Two of these close the ends of a bent sheet cover over a servo motor's tail, so 200 a year. The motor can draw 3 kW and warms the space; the warm air has to leave through the ends, because the cover's own sheet is closed. At the wall the space opens into the steel column that holds most of the motor.

Take the cover's top edge at the wall as zero. Its outside profile runs 160 mm straight out from the wall, down 532 mm, then slopes back to the wall at 657 mm below zero. The two bends at the back have an outer radius of 3 mm. The piece lies flat against the edges of that sheet, 1.5 mm thick, and is joined to it for good.

No opening may be wider than 5 mm, because of fingers and stray welding wire. The air around carries grinding dust. There is no load apart from handling.

The outline is the cover's profile: 160 mm deep, 657 mm high at the wall and 532 at the back, with R3 at the two rear corners to match the bends. I use 1.5 mm DC01, the same gauge as the sheet it is welded to, so both edges melt evenly. It is laser cut and stays flat.

The openings are the real choice. Seventeen level slots, 50 × 4 mm, stand in one column along the middle. At 4 mm they keep below the 5 mm limit. Together they open about 3,300 mm² per side.

They begin 37 mm below the top and follow at 30 mm pitch down to 517 mm. Cool air can enter low and warm air leave high, but the draught is weak. With the air inside 20 K warmer, about 0.8 litres a second pass through both ends together, and 0.8 × 1.2 J/(l K) × 20 K is only some 20 W. At full power the motor loses about a tenth of its 3 kW, 300 W, so most of that must go through the steel of the cover and the column. The slots alone don't justify leaving out a fan. I have drawn none, but the motor's temperature is still to be tested, at its heaviest duty; if it runs too hot, the cover needs a fan that blows about 50 m³/h in, through a filter against the grinding dust and a grille with gaps of 5 mm at most; the slots then let the air out. The 26 mm bars between slots keep the sheet stiff. The piece has no front or back, so one cut part serves both ends.

CAD program (CadQuery, mm):

```python
"""Cover cheek."""

import math
import cadquery as cq

hood_t = 1.5
hood_d = 160
hood_back_h = 532
hood_slope = 38
vent_count, vent_pitch, vent_length, vent_w, vent_first = 17, 30, 50, 4, 37
hood_h = hood_back_h + hood_d * math.tan(math.radians(hood_slope))
hood_knee = 2 * hood_t

outline = (
    cq.Workplane("XY")
    .polyline([(0, 0), (0, -hood_h), (hood_d, -hood_back_h), (hood_d, 0)])
    .close()
    .extrude(hood_t)
    .edges("|Z")
    .edges(">X")
    .fillet(hood_knee)
)

vents = (
    cq.Workplane("XY")
    .pushPoints([(hood_d / 2, -vent_first - k * vent_pitch) for k in range(vent_count)])
    .slot2D(vent_length, vent_w)
    .extrude(hood_t)
)

cheek = outline.cut(vents)

result = cheek
```
